Inner body of a quick-change instrument module. Heights are from its lower face; x points to the latch's tab.

- Below: a socket with six M2.5 threads on Ø59.6 at 40°, 100°, 158°, 202°, 260° and 320°.
- An arrow-shaped key rises 9.5 mm, within x −16 to 24, y ±18.
- A 3 mm latch frame lies on the socket: 44 mm wide from x −20 to 3, tapering to 12 mm at x 30. It slides 3 mm toward −x against two Ø5 × 11 springs at y ±4.6.
- Instrument arm: Ø12, enters from above, rests on a Ø5 × 24 pin along y at 20.5 mm.
- Its catch: Ø15.98, slides along x at 47.5 mm; Ø19 spring, seat at x −11.
- Shell: Ø68.1 inside, three screws on Ø20.4 at 84 mm.
- Load: 15 N, 225 mm from the catch, and 2 kg, 45 mm beyond it.
- 150 a year; light.

Two jobs give two shapes: a Ø67.6 flange, 13.5 mm thick, roofs key and latch, and a Ø28 stem holds the instrument's arm in a 12.03 mm bore.

The flange's underside has a 3.2 mm deep room for the latch, whose end wall stops it after 3 mm, and pockets for its springs. The key's room clears it by 0.5 mm all round, so that only the socket guides the key; 3.5 mm of roof remains over it, round the arm's bore. Six counterbored M2.5 screws go down into the socket.

The stem is weakest where the catch crosses it. Two side walls remain, up to 6 mm thick, with a section modulus of about 470 mm³. The push gives 15 × 0.225 = 3.4 N m and the load 0.9, so 9 MPa. The pin is pressed through lower down, and the stem's end has three M2.5 threads for the shell.

6061 keeps it light. It is turned from a slug; the rooms are milled.

CAD program (build123d, mm):

```python
"""Module core. Its lower face, from which the brief gives heights, lies at z = 100.5."""

import math
from functools import cache
from build123d import *

PIN_FIT = 0.02
LEAD = 0.4
PITCH = {2.5: 0.45, 3: 0.5, 4: 0.7, 5: 0.8, 6: 1.0, 8: 1.25}
CLEAR = {2.5: 2.9, 3: 3.4, 4: 4.5, 5: 5.5, 6: 6.6, 8: 9}
HEAD_ROOM = {2.5: 5.2, 3: 6.2, 4: 7.6, 5: 9.2, 6: 11, 8: 14}
KEY_TOP = 110
KEY_OUTLINE = ((24, 4), (-1, 18), (-4, 18), (-4, 12.5), (-16, 10))
MODULE_SEAM = 100.5
CORE_R = 33.8
CORE_TOP = 114
STEM_R = 14
STEM_TOP = 184.5
CORE_SCREW_R = 29.8
CORE_ANGLES = (40, 100, 158, 202, 260, 320)
SHELL_SCREW_R = 10.2
WEDGE_SPARE = 0.8
LATCH, LATCH_TRAVEL, LATCH_BACK, LATCH_TAB, LATCH_SPRING, LATCH_SPRING_Y = 3, 3, -20, 39.5, 11, 4.6
CATCH = 16
CATCH_Z = 148
CATCH_SEAT = -11
CATCH_SPRING = 19
ARM = 12
ARM_PIN = 5
ARM_PIN_Z = 121
DOWN = (Align.CENTER, Align.CENTER, Align.MAX)


def outline(points, plane=Plane.XY):
    """A closed outline. A third number breaks that corner: positive a chamfer, negative a radius."""
    corners = [p[:2] for p in points]
    if sum(a[0] * b[1] - b[0] * a[1] for a, b in zip(corners, corners[1:] + corners[:1])) < 0:
        corners.reverse()
    with BuildSketch(plane) as sketch:
        Polygon(*corners, align=None)
        for u, v, size in (p for p in points if len(p) == 3):
            corner = sketch.vertices().sort_by_distance((u, v, 0))[0]
            chamfer(corner, size) if size > 0 else fillet(corner, -size)
    return sketch.sketch


def mirrored(points):
    """Both halves of an outline that is symmetric about its first axis."""
    return [*points, *((p[0], -p[1], *p[2:]) for p in reversed(points))]


def turn(points, mode=Mode.ADD):
    """Revolves a profile of (radius, z) about z."""
    revolve(outline(points, Plane.XZ), Axis.Z, mode=mode)


def polar(r, angle, z=0.0):
    return r * math.cos(math.radians(angle)), r * math.sin(math.radians(angle)), z


def circle(r, angles, z, down=False):
    """Places on a circle, on a face that looks up or down."""
    return [Pos(*polar(r, a, z)) * Rot(180 * down, 0, 0) for a in angles]


def radial(r, angles, z):
    """Places on a round skin, looking outward."""
    return [Rot(0, 0, a) * Pos(r, 0, z) * Rot(0, 90, 0) for a in angles]


def facing(at, way):
    return Plane(origin=at, z_dir=way).location


def even(count, start=0):
    return [start + 360 * k / count for k in range(count)]


def drill(places, d, depth, point=False):
    with Locations(*places):
        Cylinder(d / 2, depth, align=DOWN, mode=Mode.SUBTRACT)
    if point:
        with Locations(*(p * Pos(0, 0, -depth) for p in places)):
            Cone(0, d / 2, 0.3 * d, align=DOWN, mode=Mode.SUBTRACT)


def tap(places, m, depth):
    """A blind thread, drilled two pitches deeper."""
    drill(places, m, depth)
    drill(places, round(m - PITCH[m], 2 if m <= 3 else 1), depth + 2 * PITCH[m], point=True)


def counterbore(places, m, seat, depth):
    drill(places, HEAD_ROOM[m], seat)
    drill(places, CLEAR[m], depth)


def pocket(plane, at, length, width, corner, depth):
    """A rounded pocket that goes into the plane from its front."""
    with BuildSketch(plane) as sketch:
        with Locations(at):
            RectangleRounded(length, width, corner)
    extrude(sketch.sketch, -depth, mode=Mode.SUBTRACT)


def core_screws(z):
    return circle(CORE_SCREW_R, CORE_ANGLES, z)


def key_pocket(play):
    """The key's outline without its notches, with room for the cutter."""
    tip, shoulder, barb, _, back = KEY_OUTLINE
    with BuildSketch() as sketch:
        add(outline(mirrored([(*tip, -2.6), (*shoulder, -2.6), (barb[0] - 2.5, barb[1], -2.6), (*back, -2.6)])))
        offset(amount=play)
    return sketch.sketch


def spring_room(z, depth):
    for side in (1, -1):
        pocket(Plane.XY.offset(z), (LATCH_BACK - LATCH_SPRING / 2 + 1.5, side * LATCH_SPRING_Y), LATCH_SPRING + 3, 7.2, 1.1, depth)


def latch_outline(play=0.0, ahead=0.0, back=LATCH_BACK):
    return outline(mirrored([(LATCH_TAB, 6 + play), (30 + ahead, 6 + play, -3), (3 + ahead, 22 + play, -3), (back, 22 + play, -3)]))


def arm_pin(r):
    return facing((0, r, ARM_PIN_Z), (0, 1, 0))


@cache
def make_module_core():
    with BuildPart() as part:
        turn([(0, MODULE_SEAM), (CORE_R, MODULE_SEAM), (CORE_R, CORE_TOP, 1), (STEM_R, CORE_TOP, -3), (STEM_R, STEM_TOP, LEAD), (0, STEM_TOP)])
        extrude(Plane.XY.offset(MODULE_SEAM) * key_pocket(0.5), KEY_TOP + 0.5 - MODULE_SEAM, mode=Mode.SUBTRACT)  # the socket alone guides the key
        extrude(Plane.XY.offset(MODULE_SEAM) * latch_outline(0.1, WEDGE_SPARE + 0.2, LATCH_BACK - LATCH_TRAVEL), LATCH + 0.2, mode=Mode.SUBTRACT)
        spring_room(MODULE_SEAM + 4.4, 4.4)
        counterbore(core_screws(CORE_TOP), 2.5, 5.5, CORE_TOP - MODULE_SEAM)
        drill([Pos(0, 0, STEM_TOP)], ARM + 0.03, STEM_TOP - MODULE_SEAM)
        drill([arm_pin(STEM_R)], ARM_PIN - PIN_FIT, 2 * STEM_R)
        drill(radial(STEM_R, [180], CATCH_Z), CATCH_SPRING + 1, STEM_R + CATCH_SEAT)
        drill(radial(STEM_R, [180], CATCH_Z), CATCH + 0.03, 2 * STEM_R)
        tap(circle(SHELL_SCREW_R, even(3), STEM_TOP), 2.5, 7)
    return part.part


result = make_module_core()
```
